The speed controller of a small crawler hangs outside its right frame side. This is the inner half of its housing.

Datum: the rear mounting screw on the frame's outer face; x forward, z up, y outward.
- Mounting: M1.4 × 8 screws at x 0 and 11.7. They pass 1.6 mm of frame and need 2.8 mm of thread behind it.
- Board: 30.7 × 18.9 × 1 mm, from x −16.4, z 5.5; its upper corners are cut away, so that above z 21.1 it spans only x −5.9 to 11.5; its outer face at y 8.9, with parts on both sides.
- A lid meets this part at y 8.9; M1.4 screws at (x, z) −9.2, 23.3; 13.6, 23.3; 23.7, 6.0.
- The motor's turning can, 15.5 mm across, is centred at x 24.9, z 16.2 and ends at y 2.4. Three loose 1.7 mm leads pass outside it.
- The frame also has solid faces at −15.0, 6.9 and 25.9, 5.5.
- Side knocks of 8 N; battery current; 20,000 a year.

A housing round battery current should not feed a flame, so I use PC-ABS of grade V0, moulded with 1.1 mm walls. Some places would break that rule. Ahead of the lid screw at x 23.7 a solid case would be a lump of 3.6 × 3.9 mm, 5.5 mm deep, and would sink or hold a void. So it has a pocket there from the lid's side, x 25.6 to 26.7 and z 5.2 to 6.9, 4.4 mm deep. The four board rests run into the outer walls and would make lumps 2.8 mm across, which would sink too; each has a 0.9 mm hole down its middle from the same side, 3.4 mm deep.

The shell is 5.5 mm deep, with its back at y 3.4. Four rests hold the board's inner face 3.4 mm above the floor, which leaves room for parts there. The lid clamps the board from outside.

Below the shell a hanger reaches down to the frame's screws. Its two bosses, 3.4 mm high, stand on the frame, and the sunk heads leave exactly 2.8 mm of the 8 mm screws for the thread. Everything hangs from this low line, so each boss runs into a tapering rib up the back. Two studs stop 0.2 mm short of the frame and meet it under a side knock.

In front the back wall continues as a ribbed plate, 1 mm clear of the motor's can. It keeps the loose leads off the turning metal. The can reaches x 32.6, so a plate that ended just past the foot, at x 28.1, would leave 4.5 mm of the can bare in front, where a lead can touch it. The plate therefore reaches x 34, with its upper corner rounded by 9 mm. Its lower corner would cover no metal and is cut off, which leaves room for the steered tyre.

Without ribs, 8 N would bend so long a plate onto the can. At the can's front edge, 16.9 mm ahead of the shell, a plate 17.5 mm high and 1.1 mm thick (1.94 mm⁴, at 2,400 N/mm²) gives way by 8 × 16.9³ / (3 × 2,400 × 1.94) = 2.8 mm. Two ribs, 0.7 mm thick and 3 mm high, run forward from the shell's front wall at z 13.0 and 18.5. They raise the 1.94 to about 19 mm⁴, and the plate bends 0.3 mm. The other 0.7 mm is there for the give of the shell's wall, which this sum leaves out. The ribs lie below the place where the leads cross the plate's top edge; a rim along that edge would stand in their way.

The part in CadQuery (millimetres):

```python
"""Controller case.

The brief's datum lies at x -2.5, y -13.1, z 25.1 here; x is forward and z up as there, but outward is -y.
"""

import cadquery as cq

DRAFT = 1
SCREW_D = 1.4
HEAD_D = 2.5
LONG = 8
PILOT, CLEAR, HEAD_ROOM, ENGAGED = 1.1, 1.6, HEAD_D + 0.2, 2 * SCREW_D
FRAME_Y = 11.5
FRAME_T = 1.6
SKID_SCREWS = [(-2.5, 25.1), (9.2, 25.1)]
ESC_BACK = -16.5
ESC_SEAM = -22
ESC_WALL = 1.1
BOARD_T = 1
ESC_REAR, ESC_FRONT, ESC_NOSE, ESC_BOTTOM, ESC_STEP, ESC_TOP = -20.3, 13.2, 25.3, 29.2, 33.1, 50.9
ESC_SCREWS = [(-11.7, 48.4), (11.1, 48.4), (21.2, 31.1)]
BOARD_RESTS = [(-18.7, 30.8), (11.6, 30.8), (-18.7, 46), (11.6, 46)]
ESC_MOUNT_SEAT, ESC_RIB_TOP, ESC_BUFFERS = -FRAME_Y - LONG + ENGAGED, 42, [(-17.5, 32), (23.4, 30.6)]
GUARD_FRONT, GUARD_RIBS, GUARD_RIB_T, GUARD_RIB_H = 31.5, (38.1, 43.6), 0.7, 3  # the ribs' heights along z
REST_CORE = 0.9  # holes that core the board's rests


def side(y):
    """A workplane at y with x and z as its axes; it extrudes toward -y."""
    return cq.Workplane("XZ", origin=(0, y, 0))


def outline(*corners):
    """A polygon; a third number rounds its corner."""
    points = [c[:2] for c in corners]
    sketch = cq.Sketch().polygon(points + points[:1])
    for x, y, *radius in corners:
        if radius:
            sketch = sketch.reset().vertices(cq.NearestToPointSelector((x, y, 0))).fillet(radius[0])
    return sketch.reset()


def block(x0, x1, y0, y1, radius=0.4):
    return outline((x0, y0, radius), (x1, y0, radius), (x1, y1, radius), (x0, y1, radius))


def esc_outline(inset=0, foot=True):
    rear, front, bottom, top = ESC_REAR + inset, ESC_FRONT - inset, ESC_BOTTOM + inset, ESC_TOP - inset
    nose = [(ESC_NOSE, bottom, 0.3), (ESC_NOSE, ESC_STEP, 1.8), (front, ESC_STEP, 2.4)] if foot else [(front, bottom, 0.3)]
    return outline((rear, bottom, 0.3), *nose, (front, top, 1.8 - inset), (-9.6, top, 8 - inset), (rear, top - 2.6 + inset * 0.2, 1.8 - inset))


def make_esc_shell():
    """The inner half of the case, from the seam to its back."""
    depth = ESC_BACK - ESC_SEAM
    room = depth - ESC_WALL
    seam, floor = side(ESC_SEAM), side(ESC_BACK - ESC_WALL)
    return (
        side(ESC_BACK).placeSketch(esc_outline(-0.1)).extrude(depth, taper=DRAFT)
        .cut(seam.placeSketch(esc_outline(ESC_WALL, False)).extrude(-room, taper=DRAFT))
        .cut(
            seam.placeSketch(block(ESC_FRONT + 0.5, ESC_SCREWS[2][0] - 1.8, ESC_BOTTOM + ESC_WALL, ESC_STEP - ESC_WALL))
            .extrude(-room, taper=DRAFT)
        )
        .union(floor.pushPoints(ESC_SCREWS[:2]).circle(3.7 / 2).extrude(room, taper=DRAFT))
        # the board is clamped between these
        .union(floor.pushPoints(BOARD_RESTS).circle(2.4 / 2).extrude(room - BOARD_T, taper=DRAFT))
    )


def make_esc_base():
    plate, stand_off = side(ESC_BACK), ESC_BACK + FRAME_Y + FRAME_T
    base = make_esc_shell()

    # guard between the leads and the motor's can
    guard = outline((10, ESC_BOTTOM + 1), (ESC_NOSE + 0.3, ESC_BOTTOM + 1), (GUARD_FRONT, 38), (GUARD_FRONT, ESC_TOP - 0.3, 9), (10, ESC_TOP - 0.3))
    # hanger, on the mounting screws
    hanger = outline((-7, ESC_BOTTOM + 1), (-4, 23, 1.5), (11, 23, 1.5), (14, ESC_BOTTOM + 1))
    for sketch in (guard, hanger):
        base = base.union(plate.placeSketch(sketch).extrude(ESC_WALL))

    for z in GUARD_RIBS:  # they keep the guard from bending onto the can
        rib = block(ESC_FRONT - 0.5, GUARD_FRONT - 1, z - GUARD_RIB_T / 2, z + GUARD_RIB_T / 2, 0.2)
        base = base.union(plate.placeSketch(rib).extrude(ESC_WALL + GUARD_RIB_H, taper=0.55))

    # bosses, each with a rib up the back
    base = base.union(plate.pushPoints(SKID_SCREWS).circle(4.4 / 2).extrude(stand_off, taper=DRAFT))
    slope = (
        cq.Workplane("YZ")
        .polyline([(ESC_BACK + 0.5, ESC_RIB_TOP), (ESC_BACK - stand_off, ESC_BOTTOM + 2), (0, ESC_RIB_TOP)])
        .close()
        .extrude(30, both=True)
    )
    for x, z in SKID_SCREWS:
        rib = block(x - ESC_WALL / 2, x + ESC_WALL / 2, z, ESC_RIB_TOP, 0.3)
        base = base.union(plate.placeSketch(rib).extrude(stand_off + 0.2, taper=0.55).cut(slope))

    # they meet the frame side under a knock
    base = base.union(plate.pushPoints(ESC_BUFFERS).circle(2.2 / 2).extrude(stand_off + 0.2, taper=DRAFT))

    to_floor = ESC_SEAM - ESC_BACK + ESC_WALL  # from the seam, inward
    # pocket ahead of the front lid screw
    pocket = block(ESC_NOSE - 2 * ESC_WALL, ESC_NOSE - ESC_WALL, ESC_BOTTOM + ESC_WALL, ESC_STEP - ESC_WALL)
    return (
        base
        .cut(side(30).pushPoints(SKID_SCREWS).circle(CLEAR / 2).extrude(60))
        .cut(side(ESC_MOUNT_SEAT).pushPoints(SKID_SCREWS).circle(HEAD_ROOM / 2).extrude(2))
        .cut(side(ESC_SEAM).pushPoints(ESC_SCREWS).circle(PILOT / 2).extrude(-3.6))
        .cut(side(ESC_SEAM).placeSketch(pocket).extrude(to_floor, taper=DRAFT))
        .cut(side(ESC_SEAM + BOARD_T).pushPoints(BOARD_RESTS).circle(REST_CORE / 2).extrude(to_floor + BOARD_T, taper=DRAFT))
    )


result = make_esc_base()
```
